- Fixes a robot's knee servo inside its thigh.
- Datum: middle of the knee axis; x sideways, u forward and square to the thigh's front wall, v up along it.
- Front wall: inner face at u = 39.4, with holes for M2.5 screws from outside at x = ±10.5, v = 15.7, and at x = 0, v = 4.7.
- Servo: case 35 long from the axis, 24.5 high, pointing forward and 14 degrees up. Side faces at x = ±15, M2 threads at 10 and 33 along the case, 10.25 either side of its centre line. Between them a pad 14 wide and 1.5 proud, from 11 to 28 along the case. Horns of 10 mm radius turn on the axis.
- Thigh and shin cheeks: inner faces at x = ±18.5. Screw heads beside the servo are 1.6 high.
- Load: stall torque, 3.4 N m.
- 2,000 a year; no dies.

The servo points almost straight at the thigh's front wall, so a U round its tail connects the two directly. It is laser cut and folded from 1.5 mm 5052-H32, with a gooseneck punch for the second leg.

Sheet and screw head take 3.1 of the 3.5 mm beside the case. Two-millimetre sheet would foul the cheeks.

Each leg of the U is cut at the servo's 14 degree tilt and carries four screws. It surrounds the pad on three sides and is open toward the axis. The inner corners stay at least 10.5 mm from the axis, outside the 10 mm horn.

The web holds three pressed-in M2.5 nuts, since the servo blocks access from behind. The lowest nut clears the tail by about 0.7 mm.

The holes of the two upper nuts end 0.9 mm from where the bends begin, and about 3 mm is needed. Cut to size in the flat, they would be pulled oval by folding, and the nuts would not hold. So they are laser cut at 3 mm and, after folding, drilled to 4 mm and reamed to 4.2 mm, before the nuts are pressed in. At 3 mm they still end only 1.5 mm from the bends and are pulled a little, but the drill takes 0.5 mm all round and makes them round again. The model shows the finished holes; in the flat pattern for the laser these two are reduced to 3 mm.

If the stall torque pries the web about its upper edge, the lowest screw takes about 130 N, little for M2.5.

CAD program (FreeCAD, mm):

```python
"""Knee mount. The origin lies 98.5 above the knee axis; x is sideways, y to the rear and z up.
The brief's u and v are -y and z, turned 17 degrees about x: u upward, v to the rear."""

import math
import FreeCAD as App
import Part
from FreeCAD import Vector

T = 1.5
THICK = 2.0
M25 = 2.5
M2_CLEAR = 2.2
CLINCH = {M25: (4.2, 0.9, 6.3, 1.5)}  # self-clinching nuts: shank and its length, body and its height
M25_NUT = CLINCH[M25][0]  # their holes
GAP = 0.3
FACE = 15
PAD_TO = 28
PAD_W = 14
CASE_ROWS = (10, 33)
CASE_SIDE = 10.25
CLAMP = FACE + T
NOTCH = PAD_W / 2 + GAP
CASE_HOLES = [(a, s * CASE_SIDE) for a in CASE_ROWS for s in (1, -1)]
THIGH = 98.5
THIGH_WEB = (-24.3, -38)
THIGH_LEAN = 17
KNEE_TILT = 31
KNEE_SCREWS = [(10.5, 35), (-10.5, 35), (0, 46)]
BLOCK_TOP = -7.5


def slanted(origin, angle, along, off=0):
    """The point so far along a line at angle from origin, and so far to its left."""
    turn = App.Rotation(Vector(1, 0, 0), angle)
    return Vector(0, *origin) + turn.multVec(Vector(0, along, off))


def outline(*corners):
    """A closed outline: (point, 0) is a sharp corner, (point, r) a rounded one."""
    stations = []
    for k, (p, r) in enumerate(corners):
        if r == 0:
            stations.append([p])
            continue
        a = (corners[k - 1][0] - p).normalize()
        b = (corners[(k + 1) % len(corners)][0] - p).normalize()
        half = a.getAngle(b) / 2
        reach = r / math.tan(half)
        middle = (a + b).normalize() * (r * (1 / math.sin(half) - 1))
        stations.append([p + a * reach, p + middle, p + b * reach])
    edges = []
    for before, here in zip(stations[-1:] + stations, stations):
        edges.append(Part.LineSegment(before[-1], here[0]).toShape())
        if len(here) == 3:
            edges.append(Part.Arc(*here).toShape())
    return Part.Face(Part.Wire(edges))


def channel(half, web, tips, t=T):
    """The section of a U: its web's outer face lies at web, and its legs reach to tips."""
    inner = half - t
    return outline(
        (Vector(-half, 0, tips), 0),
        (Vector(-half, 0, web), 2 * t),
        (Vector(half, 0, web), 2 * t),
        (Vector(half, 0, tips), 0),
        (Vector(inner, 0, tips), 0),
        (Vector(inner, 0, web + t), t),
        (Vector(-inner, 0, web + t), t),
        (Vector(-inner, 0, tips), 0),
    )


def thigh_web(along, deep=0):
    return slanted(THIGH_WEB, -90 - THIGH_LEAN, along, deep)


def knee_case(tailward, up=0):
    return slanted((0, -THIGH), 180 - KNEE_TILT, tailward, -up)


# x across the web, y down along it and z to the rear
THIGH_FRONT = App.Placement(thigh_web(0), App.Rotation(Vector(1, 0, 0), -90 - THIGH_LEAN))

leg, rim, k = -BLOCK_TOP, CASE_SIDE + 2.75, knee_case

mount = channel(CLAMP, T, 60).extrude(Vector(0, 80, 0))
mount = mount.transformed(THIGH_FRONT.toMatrix())

profile = outline(
    (thigh_web(27, 0), 0),
    (thigh_web(27, 9), 2),
    (k(leg, rim), 1.5),
    (k(leg, NOTCH), 1.5),
    (k(PAD_TO + GAP, NOTCH), 0.5),
    (k(PAD_TO + GAP, -NOTCH), 0.5),
    (k(leg, -NOTCH), 1.5),
    (k(leg, -rim), 1.5),
    (k(CASE_ROWS[1], -rim), 0),
    (thigh_web(55, 3 * T), 0),
    (thigh_web(50.5, 3 * T), 0),
    (thigh_web(50.5, 0), 0),
)
mount = mount.common(profile.translated(Vector(-300, 0, 0)).extrude(Vector(600, 0, 0)))

holes = [Part.makeCylinder(M2_CLEAR / 2, 600, k(a, b) - Vector(300, 0, 0), Vector(1, 0, 0)) for a, b in CASE_HOLES]

# finished size; the two beside the bends are laser cut at 3, and drilled and reamed after folding
for x, y in KNEE_SCREWS:
    hole = Part.makeCylinder(M25_NUT / 2, 2 * THICK, Vector(x, y, T - THICK))
    holes.append(hole.transformed(THIGH_FRONT.toMatrix()))

result = mount.cut(holes)
Part.show(result)
```
